Three things must be able to trip this breaker, each alone: a trip coil, an overcurrent release and the hand control. All act on one 12 mm half-shaft, which turns 24°. Your part takes their pushes.

Heights count from the shaft's axis, depths outward from the inner face of a 4 mm steel plate that the shaft passes through.
- Seat: an upright flat on the shaft's left side, 3.5 mm from the axis, depth 6.5 to 52. A clip 18.5 mm across ends at depth 5.4.
- Trip coil: pushes left at height -24, depth 20, up to 120 N
- Release: pushes right at height 23, depth 20, up to 100 N
- Hand control: an 8 mm stud pushes right at height 54, from depth 38.5 outward, up to 270 N if the shaft sticks
- A window in the plate, at heights 10.5 to 26, is to limit the turn.

600 a year.

The coil pushes left below the axis, the other two push right above it, and all turn the shaft the same way. So one upright plate with a blade on each side of the axis serves all three, and none has to move another's plunger.

It is cut by laser from 4 mm S355 and zinc-plated. The blades reach 32 mm up and down, past both solenoid pins. Only at depth 36 to 52, where the stud is, does a horn rise to 62 mm. At its root it sees 270 x 22 / 43 mm³ = 138 N/mm², well below yield.

A 12 mm tab reaches through the plate's window, whose edges stop the turn at both ends. Two M4 screws hold the plate on the flat. The stud loads them most: it tilts the plate about the flat's upper edge, 4.8 mm above the screws, and puts 270 x 49 / 4.8 = 2.8 kN on the pair, nearly all of it on the outer one, which is still within its preload.

CAD program (FreeCAD, mm):

```python
"""Trip paddle."""

from math import sin, tan
import FreeCAD as App
import Part
from FreeCAD import Vector

CLEAR = {3: 3.4, 4: 4.5, 5: 5.5, 6: 6.6, 8: 9, 10: 11}  # clearance holes
PLATE_IN = 32
PADDLE_T = 4
PADDLE_Y = (39, 84)
PADDLE_SCREW_Y = (44.5, 78)
PADDLE_TAB = (12, 24)


def outline(points):
    """A face through corners (u, v) or (u, v, radius)."""
    runs = []
    for before, corner, after in zip([points[-1], *points], points, [*points[1:], points[0]]):
        here = Vector(corner[0], corner[1], 0)
        if len(corner) == 2:
            runs.append([here])
            continue
        a, b = ((Vector(p[0], p[1], 0) - here).normalize() for p in (before, after))
        half, radius = a.getAngle(b) / 2, corner[2]
        runs.append([
            here + a * (radius / tan(half)),
            here + (a + b).normalize() * (radius / sin(half) - radius),
            here + b * (radius / tan(half)),
        ])
    edges = []
    for run, following in zip(runs, [*runs[1:], runs[0]]):
        if len(run) == 3:
            edges.append(Part.Arc(*run).toShape())
        if (following[0] - run[-1]).Length > 1e-6:
            edges.append(Part.LineSegment(run[-1], following[0]).toShape())
    return Part.Face(Part.Wire(edges))


def paddle(blade):
    """In the flat: x is the height over the half-shaft's axis, and y the depth plus 32, as the plate's inner face lies at y = PLATE_IN. blade gives the corners from the tab round to the heel."""
    near = PADDLE_Y[0]
    face = outline([(PADDLE_TAB[0], near), (PADDLE_TAB[0], PLATE_IN), (PADDLE_TAB[1], PLATE_IN), (PADDLE_TAB[1], near), *blade])
    plate = face.extrude(Vector(0, 0, PADDLE_T))
    holes = [Part.makeCylinder(CLEAR[4] / 2, PADDLE_T + 2, Vector(0, y, -1)) for y in PADDLE_SCREW_Y]
    return plate.cut(holes)


near, far = PADDLE_Y

result = paddle([(32, near, 2), (32, far - 16, 3), (62, far - 16, 2), (62, far, 2), (-8, far, 2), (-32, far - 22, 2), (-32, near, 2)])
Part.show(result)
```
